- The floor of a wet cutting chamber has an opening for a moving table's post. Two of these parts together form a closed curb round it, which keeps water and silicon slurry off the drives below.
- Datum: the opening's centre, on the upper face of the pan's floor.
- Opening: 380 x 164 mm, with 3 mm corner radii, in 1.5 mm stainless sheet.
- The post is 104 mm in diameter and travels along the opening's middle line, from 118 mm left to 130 mm right of the centre.
- Two 8 mm stainless rods run along the curb's long sides, with their undersides 27.5 mm above the floor. Bellows slide on them, so the load is light.
- Both parts must be the same.
- Deionised water, rinsed daily.
- 300 a year.

Water must not find a gap anywhere round the opening, so I want few seams. Each part is an L with one long and one short wall. Turned by half a circle, a second one closes the ring with only two upright corner seams, where four flat strips would need four. All are seal-welded.

I laser cut it from 1.5 mm stainless 304 and fold it once. The sheet matches the pan's thickness, so both heat alike at the weld, and it resists the slurry water.

The inner faces stand at 190 and 82 mm from the centre, in line with the opening's edges. That leaves the post 190 − 130 − 52 = 8 mm at its right end and 30 mm at each side. The short wall stops at 82 mm, where it butts against the other part's long wall.

The walls are 27.5 mm high, so the rods lie directly on the long ones and are welded there. Passivation follows welding.

The part in build123d (millimetres):

```python
"""Curb side. Two make a closed, seal-welded curb round the pan's opening. What seeps past the bellows' fixed flanges falls outside it"""

import math
from build123d import *

RIGHT = (1, 0, 0)
REAR = (0, 1, 0)
UP = (0, 0, 1)
SHEET = 1.5
SEAM = (765, 768)  # heights over the ground; the second is the underside of the pan's floor
PAN_FLOOR = SEAM[1] + SHEET
CURB_L = 380
CURB_HALF = 82
CURB_TOP = 797
PLANES = {"X": Plane.YZ, "Y": Plane.XZ, "Z": Plane.XY}  # outlines are drawn in y, z; x, z; x, y
WAYS = {"X": RIGHT, "Y": REAR, "Z": UP}


def outline(plane, corners):
    """A polygon; a corner's third number is its radius or, if negative, its chamfer."""
    with BuildSketch(plane) as sketch:
        Polygon(*[corner[:2] for corner in corners], align=None)
        for u, v, size in (corner for corner in corners if len(corner) > 2 and corner[2]):
            (fillet if size > 0 else chamfer)(sketch.vertices().sort_by_distance((u, v, 0))[0], abs(size))
    return sketch.sketch


def section_plane(axis, at):
    return PLANES[axis].offset(-at if axis == "Y" else at)


def prism(axis, corners, span, mode=Mode.ADD, draft=0):
    extrude(outline(section_plane(axis, span[0]), corners), span[1] - span[0], dir=WAYS[axis], taper=draft, mode=mode)


def folded(axis, path, span, t=SHEET):
    """Bent sheet. The path runs round the outside of the first bend; a corner's third number is its outer radius."""
    spots = [Vector(*corner[:2]) for corner in path]
    runs = [(b - a).normalized() for a, b in zip(spots, spots[1:])]
    hand = math.copysign(1, runs[0].cross(runs[1]).Z)
    inward = [Vector(-run.Y, run.X) * hand for run in runs]
    near, far = [], []
    for k, spot in enumerate(spots):
        before, after = inward[max(k - 1, 0)], inward[min(k, len(runs) - 1)]
        back = spot + (before + after) * (t / (1 + before.dot(after)))
        outer = path[k][2] if len(path[k]) > 2 else 2 * t
        radii = (0, 0) if k in (0, len(runs)) else (outer, outer - t) if before.cross(after).Z * hand > 0 else (outer - t, outer)
        near.append((spot.X, spot.Y, radii[0]))
        far.append((back.X, back.Y, radii[1]))
    prism(axis, near + far[::-1], span)


x, y = CURB_L / 2 + SHEET, CURB_HALF + SHEET
with BuildPart() as part:
    folded("Z", [(-x, -y), (x, -y), (x, CURB_HALF)], (0, CURB_TOP - PAN_FLOOR))

result = part.part
```
